Three leads, two of 4 mm and one of 2 mm, turn sharply and enter the sawn end of an aluminium tube in a drone's arm. The motor shakes them all the time. Protect them from the edge.

The tube is 20 mm outside and 18 mm inside. It sits in a 20 mm bore that runs only 1.5 mm past the tube's end before it widens. Inside, a 3 mm dowel crosses the tube, its near side 8.5 mm from the end. The leads must keep at least 15 mm of clear opening. The piece goes in before the leads and must not come out by itself. 48 a year.

The sawn edge has to be covered on its face and inside, so this is a small flanged ring that is glued into the tube.

The spigot is 17.75 mm in diameter, 0.25 under the bore for glue and printing tolerance. It is 6 mm long and ends 2.5 mm short of the dowel. The flange is 1 mm thick, which leaves 0.5 mm to the end of the surrounding bore, and 19.5 mm in diameter, so it never stands proud of the tube and jams.

A 1 mm wall leaves a 15.75 mm opening. The mouth is bevelled by 0.5 mm, because that is where the leads bend and rub.

PA12 is tough and slippery against cable insulation. Printed in powder, all 48 fit in a corner of one build, and no mould is needed.

The part in build123d (millimetres):

```python
"""End liner. Sits in the inner end of a corner arm, with its flange on z = 0."""

from collections import namedtuple
from build123d import *

ARM_D = 20
ARM_WALL = 1
LINER_T = 1
LINER_PLAY = 0.25
LINER_L = 6
UP = (Align.CENTER, Align.CENTER, Align.MIN)
DOWN = (Align.CENTER, Align.CENTER, Align.MAX)
Z = Vector(0, 0, 1)
Bore = namedtuple("Bore", "at along d depth tap tap_depth ream countersink", defaults=(0, 0, 0, 0))


def drill(holes):
    """Cuts these holes in the part that is being built."""
    for hole in holes:
        with Locations(Plane(hole.at, z_dir=hole.along)):
            Cylinder((hole.ream or hole.d) / 2, hole.depth, align=UP, mode=Mode.SUBTRACT)
            if hole.tap:
                Cylinder(hole.tap / 2, hole.tap_depth, align=UP, mode=Mode.SUBTRACT)
            if hole.countersink:
                Cone(hole.countersink / 2, hole.d / 2, (hole.countersink - hole.d) / 2, align=UP, mode=Mode.SUBTRACT)


spigot = ARM_D - 2 * ARM_WALL - LINER_PLAY
with BuildPart() as part:
    Cylinder(spigot / 2, LINER_L, align=UP)
    Cylinder((ARM_D - 2 * LINER_PLAY) / 2, LINER_T, align=DOWN)
    drill([Bore((0, 0, -LINER_T), Z, spigot - 2 * LINER_T, LINER_L + LINER_T, countersink=spigot - LINER_T)])

result = part.part
```
